- Swings a drive tray's handle open and holds it against its stop, so that an unlocked tray shows.
- Datum: the handle's 3 mm pivot pin.
- The handle turns 50° between open and shut.
- Fixed side: a flat wall 4.6 mm behind the pin, from 1.3 to 9 mm along it.
- Moving side: the inside of the handle's front, 5.3 mm from the pin.
- Room round the pin: a channel in the handle 6.4 mm high, whose closed end is 2.6 mm from the axis.
- Torque: 5 N·mm or more when open; 25 N·mm or less when shut, so the finger hardly feels it.
- At least 500 swaps, indoors, no grease.
- 100,000 a year.

A torsion coil round the pin uses space that is already there. The closed end of the channel allows a radius of 2.6 mm, so I wind 0.6 mm stainless spring wire to 4.8 mm outside. The inside is then 3.6 mm, and it stays clear of the 3 mm pin as the coil tightens on shutting.

About 7.2 turns at 0.65 mm pitch stand 5.3 mm high in the 6.4 mm channel. The rate is 190,000 × 0.6⁴ / (64 × 4.2 × 7.2) = 12.7 N·mm per radian. Wound 30 degrees short of its open position, the spring gives about 7 N·mm there and 18 N·mm shut. Bending stress is then about 850 MPa, which hard-drawn spring wire stands.

Two plain legs, about 6 and 7 mm long, reach the wall and the handle's inner face. They need no hooks, because the preload keeps them pressed on. A wire former makes it in one run.

CAD program (FreeCAD, mm):

```python
"""Lever spring."""

import FreeCAD as App
import Part
from FreeCAD import Vector
from math import cos, radians, sin

PAD_Y = 12.2
FACE_Y = 0.3
LEVER_AT, LEVER_OPEN = (-28, 7.6), 50
LEVER_WALL = 2
WIRE, WIND_R, WIND_PITCH, WIND_TURNS = 0.6, 2.1, 0.65, 7
WALL_LEG_ANGLE = 22
LEVER_LEG_ANGLE = 28
WIND_ANGLE = 360 * WIND_TURNS + 180 - WALL_LEG_ANGLE - LEVER_LEG_ANGLE - LEVER_OPEN
WIND_H = WIND_PITCH * WIND_ANGLE / 360


def leg_length(reach, angle):
    """A leg of the lever spring that ends on a face at this reach from the pin."""
    return (reach - (WIND_R + WIRE / 2) * cos(radians(angle))) / sin(radians(angle))


WALL_LEG = leg_length(PAD_Y - 0.1 - LEVER_AT[1], WALL_LEG_ANGLE)
LEVER_LEG = leg_length(LEVER_AT[1] - FACE_Y - LEVER_WALL, LEVER_LEG_ANGLE)


def arc_middle(start, tangent, end):
    """The middle of the arc that leaves start along the unit tangent and reaches end."""
    chord = end - start
    along = chord * (1 / chord.Length)
    return start + (tangent + along) * (chord.Length / (2 * (1 + tangent.dot(along))))


def lever_spring_path():
    """From the tip on the bezel wall, round the pin, to the tip inside the open lever."""
    coil = Part.makeHelix(WIND_PITCH, WIND_H, WIND_R).Edges[0]
    first, last = coil.FirstParameter, coil.LastParameter
    start, end = coil.valueAt(first), coil.valueAt(last)
    turn = radians(WIND_ANGLE)
    wall_tip = start - Vector(0, WALL_LEG, 0)
    wall_leg = Part.Arc(
        wall_tip, arc_middle(start, coil.tangentAt(first) * -1, wall_tip), start
    ).toShape()
    lever_tip = end + Vector(-sin(turn), cos(turn), 0) * LEVER_LEG
    lever_leg = Part.Arc(
        end, arc_middle(end, coil.tangentAt(last), lever_tip), lever_tip
    ).toShape()
    path = Part.Wire([wall_leg, coil, lever_leg])
    return path.rotated(Vector(0, 0, 0), Vector(0, 0, 1), 90 + WALL_LEG_ANGLE)


path = lever_spring_path()
leg = path.OrderedEdges[0]
profile = Part.Wire(
    Part.makeCircle(
        WIRE / 2, leg.valueAt(leg.FirstParameter), leg.tangentAt(leg.FirstParameter)
    )
)
spring = path.makePipeShell([profile], True, False)

result = spring
Part.show(result)
```
